- Stops a pivot pin from turning and from drifting endways, and comes off with hand tools.
- One piece serves ten 40 mm pins and four 50 mm pins on each vehicle.
- Datum: the pin's axis. Each pin has a straight slot, 6.5 mm wide and 6.2 mm deep, flush with the face of its steel lug. The lugs are at least 12.7 mm thick.
- Room on that face: a plate stands 67 mm from the axis of a 40 mm pin, square to the slot's direction; a beam's face stands 56.5 mm from that of a 50 mm pin, at 40° to it. The weld between that beam and the lug has a 7 mm throat, and so covers the lug's face for 10 mm from the beam.
- Load: bush friction, at most 0.1 × 156 kN × 25 mm = 390 N m. Friction in the lugs holds most of it.
- Indoors, near grease.
- 560 a year.

A flat plate with one edge in the slot does both jobs: its thickness stops endways drift, and its straight edge, 0.2 mm off the slot's floor, stops turning. At 6.35 mm thick it has 0.15 mm of play in the slot. Hot-rolled sheet of this size may be some 0.3 mm over, which wouldn't go in, so the sheet is picked to measure 6.4 mm at most.

The plate measures 25 × 60 mm with 12 mm corners. Two 9 mm holes for M8 screws lie 14 mm from the working edge and 44 mm apart. That puts the screw heads on either side of the pin, at least 8 mm clear even of the 50 mm one, and leaves 3.4 mm of steel between each hole and the plate's end. The straight part of the working edge is 36 mm long, and still spans the slot's floor, which is 33 mm long in a 50 mm pin. On a 40 mm pin the plate reaches 39 mm from the axis, well inside the room. On a 50 mm pin the weld, which reaches 10 mm from the beam, sets the length and the corners: a plate 70 mm long with 4 mm corners would clear the beam by 3 mm, but run up to 7 mm into the weld at the cylinders' foot lugs, and couldn't lie flat there. The shorter plate alone would clear the weld by only 0.1 mm. The foot lugs' designer is therefore asked to turn the screw holes in those lugs 10° further from the beam about the pin's axis. The plate then ends 13 mm from the beam, 3 mm clear of the weld.

Friction in the lugs takes most of the torque, so S235 is enough. The piece is laser-cut, tumbled to take off the burrs, and blackened. Because both slots have the same depth, one part covers all fourteen places once the foot lugs' holes are turned; until then it is sure to fit only twelve.

The model, in FreeCAD:

```python
"""Keeper. The origin is the middle of the working edge, on the lug's face; the pin's axis lies at x = -14 for a 40 mm pin and at x = -19 for a 50 mm one."""

import FreeCAD as App
import Part
from FreeCAD import Vector

SIDES = (-1, 1)  # the two screw holes, either side of the middle
TOP_T = 6.35
CLEAR = {3: 3.4, 4: 4.5, 5: 5.5, 6: 6.6, 8: 9, 10: 11, 12: 13.5, 16: 17.5}
KEEPER = (25, 60, 14, 44, 8)
KEEPER_R = 12  # keeps the plate's end off the weld at the cylinders' foot lugs


def holes(points, d):
    return [Part.makeCylinder(d / 2, TOP_T + 2, Vector(x, y, -1)) for x, y in points]


def keeper_plate(width, length, to_holes, pitch, thread):
    plate = Part.makeBox(width, length, TOP_T, Vector(0, -length / 2, 0))
    corners = [e for e in plate.Edges if e.BoundBox.ZLength > TOP_T / 2]
    plate = plate.makeFillet(KEEPER_R, corners)
    return plate.cut(holes([(to_holes, side * pitch / 2) for side in SIDES], CLEAR[thread]))


result = keeper_plate(*KEEPER)
Part.show(result)
```
